A drone's lid is screwed down onto four posts, with a thin plastic shell in between. This part carries the screw's clamp past the shell.

Heights are from the post's top face:
- The post is a hexagon, 7 mm across flats, with an M4 thread in its top.
- The shell lies from 2 to 3.5 mm. It is 1.5 mm ABS with a 7.1 mm hole on the post's axis.
- The lid's underside is at 4.5 mm. A soft gasket fills the last millimetre and stays clear of the hole by 3 mm or more all round.
- The screw clamps with up to 1.5 kN, and none of that may pass through the shell.
- The part stays with the shell when the shell is lifted off.
- 240 a year.

The clamp has to run from post to lid in metal, so the bush is exactly 4.5 mm long. It is turned from 6061-T6 in one chucking, parted off and faced to length.

A 7 mm neck passes the shell's hole with 0.1 mm of play, enough for adhesive. Below it a flange of 9.5 mm, 2 mm thick, fills the space between post and shell. It gives the glue a shoulder to sit on and supports the shell from underneath. The bore is 4.5 mm, clear of an M4 screw.

The smallest face is the neck's top. After its 0.3 mm chamfer it measures 6.4 mm outside and 4.5 mm inside, or 16 mm². At 1.5 kN that is 92 MPa. Aluminium of this temper bears it, where ABS would creep and let the screw go slack.

The part in CadQuery (millimetres):

```python
"""Post bush. It carries a screw's clamp through the shell, from post to lid"""

import cadquery as cq

ARM_Z = 537
CLEAR_M4 = 4.5
BODY_H = 85
SHELL_T = 1.5
GASKET_FITTED = 1
POST_BUSH_D = 7
POST_BUSH_FLANGE = 9.5
PLATE_T = 1.5
ROOT_OVER = 20
POST_L = 60
DECK_Z = ARM_Z + ROOT_OVER + PLATE_T
POST_BUSH_END = BODY_H + GASKET_FITTED - (DECK_Z - ARM_Z) - POST_L
POST_BUSH_NECK = POST_BUSH_END - GASKET_FITTED - SHELL_T
POST_BUSH_OUTSIDE = [(POST_BUSH_FLANGE / 2, 0), (POST_BUSH_FLANGE / 2, POST_BUSH_NECK), (POST_BUSH_D / 2, POST_BUSH_NECK),
                     (POST_BUSH_D / 2, POST_BUSH_END - 0.3), (POST_BUSH_D / 2 - 0.3, POST_BUSH_END)]
profile = [(CLEAR_M4 / 2, 0)] + POST_BUSH_OUTSIDE + [(CLEAR_M4 / 2, POST_BUSH_END)]

result = cq.Workplane("XZ").polyline(profile).close().revolve(360, (0, 0, 0), (0, 1, 0))
```
